Needed: the swinging jaw of a miniature air gripper, 4,000 a year, one shape for both sides. The datum is its pivot axis, 3 mm from the gripper's centre plane; sizes are for the jaw parallel to that plane.

- Turns on a 2.5 mm pin in a slot 6.53 mm wide, from 9.25° open to 1.25° past parallel, where the front ends meet.
- A wedge drives it from behind, with ramps at 24° to the centre plane. They would meet 5.88 mm behind the pivot when open and 2.38 mm when shut. Force up to 111 N.
- Housing: 16 mm bore, 18 mm rim, 3 mm ahead of the pivot.
- Fingers: outer face 8.5 mm from the centre plane, front end 16.9 mm ahead of the pivot, two M3 screws 3.5 and 9.5 mm from that end, sides 6.5 mm apart.
- Opening spring: 4.5 mm across, 5.9 mm ahead of the pivot, seated 2.4 mm from the centre plane.
- Indoor air, greased once.

The tail rubs on a wedge while the front takes threads, so I choose stainless steel 420. The jaw is milled from flat bar, only the tail is hardened, and the sides are ground to 6.5 mm for slot and fingers.

The tail ends in a 2 mm radius, centred 8 mm behind the pivot and 1.5 mm outboard. It meets the flat ramp along a line and follows it through the whole swing. The pivot hole is 2.52 mm, for 0.02 mm of play.

The inner face lies 0.4 mm from the centre plane: 16.9 × tan 1.25° = 0.37 mm, so the ends all but touch when shut. To pass into the bore, the jaw narrows to a neck, with a 1.3 mm fillet at the shoulder. The shoulder still clears the rim by 0.3 mm when open.

The front thread goes right through. The rear one is 4 mm deep, and its drill point leaves 0.8 mm of metal before the 2 mm deep spring pocket.

The model, in FreeCAD:

```python
"""Jaw."""

from math import asin, atan2, cos, hypot, radians, sin, tan
import FreeCAD as App
import Part
from FreeCAD import Vector

EDGE = 0.2
CORNER_R = EDGE + 0.001
JAW_W, JAW_T, JAW_L = 8.1, 6.5, 12.7
JAW_INNER_X, TIP_Y = 0.4, -13.9
JAW_OUTER_X, SHOULDER_Y = JAW_INNER_X + JAW_W, TIP_Y + JAW_L
PIVOT_X, PIVOT_Y = 3, 3  # like every x and y here, from the centre plane and the housing's rim; the outline is then moved to put the pivot at the origin
PIVOT_HOLE_D, PIVOT_SINK = 2.52, 3.1  # the jaw has 0.02 of play on its pin
NECK_X, NECK_R, KNEE_Y = 5.8, 1.3, 3.5
TAIL_X, TAIL_Y, TAIL_R = 4.5, 11, 2  # the round that rides on the wedge
FINGER_D, FINGER_PITCH = 3, 0.5  # finger threads M3 x 0.5 (ISO 261)
FINGER_FIRST, FINGER_SPACING = 3.5, 6
FINGER_SINK, FINGER_INNER_SINK = 3.5, 4.2
BLIND_THREAD, BLIND_DEPTH, DRILL_POINT = 4, 4.8, 140  # the rear thread
POCKET_FROM_TIP, POCKET_D, POCKET_SINK = 11, 5, 5.5  # seat of the jaw spring
POCKET_DEPTH = 2


def tail_tangent(x, y, side):
    """Where a flank from this point meets the tail's round, on its outer (1) or inner (-1) side."""
    lean = atan2(TAIL_X - x, TAIL_Y - y) + side * asin(TAIL_R / hypot(TAIL_X - x, TAIL_Y - y))
    return TAIL_X + side * TAIL_R * cos(lean), TAIL_Y - side * TAIL_R * sin(lean)


FINGER_YS = (TIP_Y + FINGER_FIRST, TIP_Y + FINGER_FIRST + FINGER_SPACING)
POCKET_Y = TIP_Y + POCKET_FROM_TIP


def corner_round(before, corner, after, r):
    """Start, middle and end of the arc that rounds a corner."""
    a = (before - corner).normalize()
    b = (after - corner).normalize()
    half = a.getAngle(b) / 2
    middle = corner + (a + b).normalize() * (r / sin(half) - r)
    return corner + a * (r / tan(half)), middle, corner + b * (r / tan(half))


def jaw_outline():
    """The jaw seen along its pivot, which is the origin."""
    inner, outer = tail_tangent(JAW_INNER_X, KNEE_Y, -1), tail_tangent(NECK_X, SHOULDER_Y, 1)
    points = [Vector(x, y, 0) for x, y in (
        inner, (JAW_INNER_X, KNEE_Y), (JAW_INNER_X, TIP_Y), (JAW_OUTER_X, TIP_Y), (JAW_OUTER_X, SHOULDER_Y),
        (NECK_X, SHOULDER_Y), outer)]
    edges = [Part.LineSegment(points[0], points[1]).toShape()]
    last = points[1]
    for i, r in ((2, CORNER_R), (3, CORNER_R), (4, CORNER_R), (5, NECK_R)):
        start, middle, end = corner_round(points[i - 1], points[i], points[i + 1], r)
        edges.append(Part.LineSegment(last, start).toShape())
        edges.append(Part.Arc(start, middle, end).toShape())
        last = end
    edges.append(Part.LineSegment(last, points[6]).toShape())
    edges.append(Part.Arc(points[6], Vector(TAIL_X, TAIL_Y + TAIL_R, 0), points[0]).toShape())
    return Part.Face(Part.Wire(edges)).translated(Vector(-PIVOT_X, -PIVOT_Y, 0))


def outer(y, depth=0):
    return Vector(JAW_OUTER_X - PIVOT_X - depth, y - PIVOT_Y, 0)


def inner(y):
    return Vector(JAW_INNER_X - PIVOT_X, y - PIVOT_Y, 0)


def sink(d, at, direction):
    """A 90 degree countersink, cut short inside its hole."""
    return Part.makeCone(d / 2, d / 4, d / 4, at, direction)


X, Z = Vector(1, 0, 0), Vector(0, 0, 1)
core_r = (FINGER_D - FINGER_PITCH) / 2

jaw = jaw_outline().translated(Z * (-JAW_T / 2)).extrude(Z * JAW_T)
jaw = jaw.makeChamfer(EDGE, [e for e in jaw.Edges if abs(abs(e.CenterOfMass.z) - JAW_T / 2) < 1e-6])

cuts = [
    # Pivot
    Part.makeCylinder(PIVOT_HOLE_D / 2, JAW_T, Z * (-JAW_T / 2), Z),
    sink(PIVOT_SINK, Z * (JAW_T / 2), -Z),
    sink(PIVOT_SINK, Z * (-JAW_T / 2), Z),
    # Front finger thread, right through
    Part.makeCylinder(FINGER_D / 2, JAW_W, outer(FINGER_YS[0]), -X),
    sink(FINGER_SINK, outer(FINGER_YS[0]), -X),
    sink(FINGER_INNER_SINK, inner(FINGER_YS[0]), X),
    # Rear finger thread, blind
    Part.makeCylinder(FINGER_D / 2, BLIND_THREAD, outer(FINGER_YS[1]), -X),
    sink(FINGER_SINK, outer(FINGER_YS[1]), -X),
    Part.makeCylinder(core_r, BLIND_DEPTH, outer(FINGER_YS[1]), -X),
    Part.makeCone(core_r, 0, core_r / tan(radians(DRILL_POINT / 2)), outer(FINGER_YS[1], BLIND_DEPTH), -X),
    # Spring pocket
    Part.makeCylinder(POCKET_D / 2, POCKET_DEPTH, inner(POCKET_Y), X),
    sink(POCKET_SINK, inner(POCKET_Y), X),
]
for tool in cuts:
    jaw = jaw.cut(tool)

result = jaw
Part.show(result)
```
